A drum motor's cable-side shaft stands still, carries half the belt load and leads six wires out. Stations are from the drum's outer face, inward positive.

- Bracket: -6.5 to -31.5; slot for a 30 mm end, 25 over flats.
- Terminal box: face at -31.5, with a recess 2.5 mm deep that seats on the shaft's end at -34 and is keyed by the same flats. An M16 x 1.5 nipple reaching -16 clamps it; a 17 x 2 O-ring seals the end face.
- Lead seal: 14.5 mm, with washers from 7 to -5, pressed by an M16 x 1.5 nipple.
- Seal sleeve: 29.94 bore, -4.6 to 19.4.
- Bearing 6206: 20 to 36, free to slide 0.6 mm each way.
- Motor flange: starts at 166, bored 30 to 188.5, then 28 to 214; key 8 x 7 x 20.

The wires, a 4.5 mm bundle, come along the outside from the flange, a quarter turn anticlockwise from its key as seen from the box. The key lies in line with the middle of a flat. Bearing load is 2,700 N, starting torque 59 Nm. The outer end is washed daily. Quantity: 1,500 a year.

Between bracket and bearing centres the lever is 47 mm, so the shaft bends with 2,700 x 0.047 = 127 Nm. On 29.97 mm with a 12 mm bore that gives 49 MPa. At the keyway it would be about 70 MPa even if the flange had taken nothing yet. 304 yields near 205 MPa and needs no coating in the wash. The shaft is turned, milled, ground on its seats and passivated.

The 36 mm body starts at 36.6, which leaves the bearing its 0.6 mm toward the motor.

The press seat has two lands, 30.04 and 28.04 mm, each 22 mm long. The shaft slides half way into the flange before either grips, and by then the key is well entered.

A side window, 36 x 10 mm, lets the wires into the bore just outboard of the flange. Its edges are rounded to 0.5 mm, both at the surface and at the bore, because the wires bend over them and sharp edges could cut the insulation through to the metal. The bore widens to 14.5 mm for the lead seal, then to one M16 x 1.5 thread that serves both nipples. Flats 27.5 mm long fill the bracket and key the box.

CAD program (build123d, mm):

```python
"""Cable shaft. z is the brief's station; names that end in _AT count from the drum's other end face, 540 mm away."""

import math
from build123d import *

FACE = 540
HOUSING_IN = 36
SUN_BEARING = (15, 32, 9)
SHAFT_D, FLATS, FLATS_L, SHAFT_OUT = 30, 25, 25, 31.5
SHAFT_BODY, SHAFT_BORE, NIPPLE_D, PILOT_D = 36, 12, 16, 28
NIPPLE_DEEP, LEAD_SEAT_D, LEAD_SEAT = 31.5, 14.5, 41
BOX_SEAT = 2.5  # the cable shaft's flats run on into the box and key it
O_SEAT_D = 21.5
O_SEAT = 1.6
END_FLOAT = 0.6  # at the cable end's bearing: the hot drive grows more than the shell
BIG_KEY = (8, 7, 20, 4, 3.3)
PRESS = 0.04
F6 = 0.03
CELL = 13
PIN_OUT = 4
FIXED_CARRIER_L = 25
GEAR_COVER_WEB = 3
CARRIER_L = 21
STACK = 80
HEAD_L = 22
SPIGOT_L = 20
FRONT_COLLAR = 21
REAR_L = 64
REAR_SEAT = 44
WINDOW_L, WINDOW_W, WINDOW_DEEP = 36, 10, 15  # the leads' way into the shaft
WINDOW_EDGE = 0.5  # rounded, so that it can't cut the leads
FIXED_CARRIER_AT = HOUSING_IN + 5
STAGE_2_AT = FIXED_CARRIER_AT + FIXED_CARRIER_L
GEAR_COVER_AT = STAGE_2_AT + CELL
SUN_BEARING_AT = GEAR_COVER_AT + GEAR_COVER_WEB
CARRIER_AT = SUN_BEARING_AT + SUN_BEARING[2]
STAGE_1_AT = CARRIER_AT + CARRIER_L
FRONT_AT = STAGE_1_AT + CELL + PIN_OUT + 2
CASING_AT = FRONT_AT + FRONT_COLLAR
STACK_AT = CASING_AT + SPIGOT_L + 4 + HEAD_L
REAR_AT = STACK_AT + STACK + HEAD_L + 10
CABLE_SHAFT_AT = REAR_AT + REAR_L - REAR_SEAT
WINDOW_AT = REAR_AT + REAR_L + 13 + WINDOW_L / 2


class R(float):
    """A corner that is rounded; a plain number is a chamfer."""


def section(points):
    """Half section of a round piece, from corners (diameter, z) or (diameter, z, chamfer)."""
    with BuildSketch() as half:
        Polygon(*[(p[0] / 2, p[1]) for p in points], align=None)
        for d, z, size in [p for p in points if len(p) == 3]:
            (fillet if isinstance(size, R) else chamfer)(half.vertices().sort_by_distance((d / 2, z))[0], size)
    return Plane.XZ * half.face()


def polar(r, angle):
    return r * math.cos(math.radians(angle)), r * math.sin(math.radians(angle))


def facing(angle, r, z):
    """The plane on a piece's side, at radius r, that looks outward."""
    return Plane((*polar(r, angle), z), x_dir=(0, 0, 1), z_dir=(*polar(1, angle), 0))


def shaft_keyway(d, key, z):
    with BuildPart() as way:
        with BuildSketch(facing(0, d / 2 - key[3], z)):
            SlotOverall(key[2], key[0])
        extrude(amount=key[1])
    return way.part


SHAFT_SEAT, CABLE_OUT = SHAFT_D - F6, SHAFT_OUT + BOX_SEAT  # the main bearings' standing rings slide on


def shaft_end(bore, out, step):
    return [(bore, -out), (SHAFT_SEAT, -out, 1), (SHAFT_SEAT, step), (SHAFT_BODY, step, 0.5)]


def pressed_end(shoulder, tip):
    """Two lands: the shaft slides half way home, and its key is well entered, before they grip."""
    step = (shoulder + tip) / 2
    return [(SHAFT_BODY, shoulder, 0.5), (SHAFT_D + PRESS, shoulder), (SHAFT_D + PRESS, step, 0.3), (PILOT_D + PRESS, step), (PILOT_D + PRESS, tip, 1)]


def shaft_flats():
    with BuildPart() as flats:
        with Locations(*[(side * (FLATS + SHAFT_D) / 2, 0, -SHAFT_OUT) for side in (-1, 1)]):
            Box(SHAFT_D, SHAFT_D, 2 * FLATS_L)
    return flats.part


STUB_TIP, CABLE_TIP, CABLE_STEP = STAGE_2_AT - 1, FACE - CABLE_SHAFT_AT, HOUSING_IN + END_FLOAT
STUB_KEY, CABLE_KEY = [end - 2 - BIG_KEY[2] / 2 for end in (STUB_TIP, CABLE_TIP)]
CABLE_SHAFT = shaft_end(O_SEAT_D, CABLE_OUT, CABLE_STEP) + pressed_end(CABLE_TIP - REAR_SEAT, CABLE_TIP) + [
    (SHAFT_BORE, CABLE_TIP), (SHAFT_BORE, LEAD_SEAT - CABLE_OUT), (LEAD_SEAT_D, LEAD_SEAT - CABLE_OUT), (LEAD_SEAT_D, NIPPLE_DEEP - CABLE_OUT),
    (NIPPLE_D, NIPPLE_DEEP - CABLE_OUT), (NIPPLE_D, O_SEAT - CABLE_OUT), (O_SEAT_D, O_SEAT - CABLE_OUT)]

with BuildPart() as shaft:
    revolve(section(CABLE_SHAFT), Axis.Z)
    add(shaft_flats(), mode=Mode.SUBTRACT)
    add(shaft_keyway(SHAFT_D, BIG_KEY, CABLE_KEY), mode=Mode.SUBTRACT)
    with BuildSketch(facing(-90, SHAFT_BODY / 2, FACE - WINDOW_AT)):
        SlotOverall(WINDOW_L, WINDOW_W)
    extrude(amount=-WINDOW_DEEP, mode=Mode.SUBTRACT)
    window_edges = shaft.edges().filter_by_position(Axis.Z, FACE - WINDOW_AT - WINDOW_L / 2 - 1, FACE - WINDOW_AT + WINDOW_L / 2 + 1)
    fillet(window_edges.filter_by(Axis.Y, reverse=True), WINDOW_EDGE)  # the rims at the surface and at the bore

result = shaft.part
```
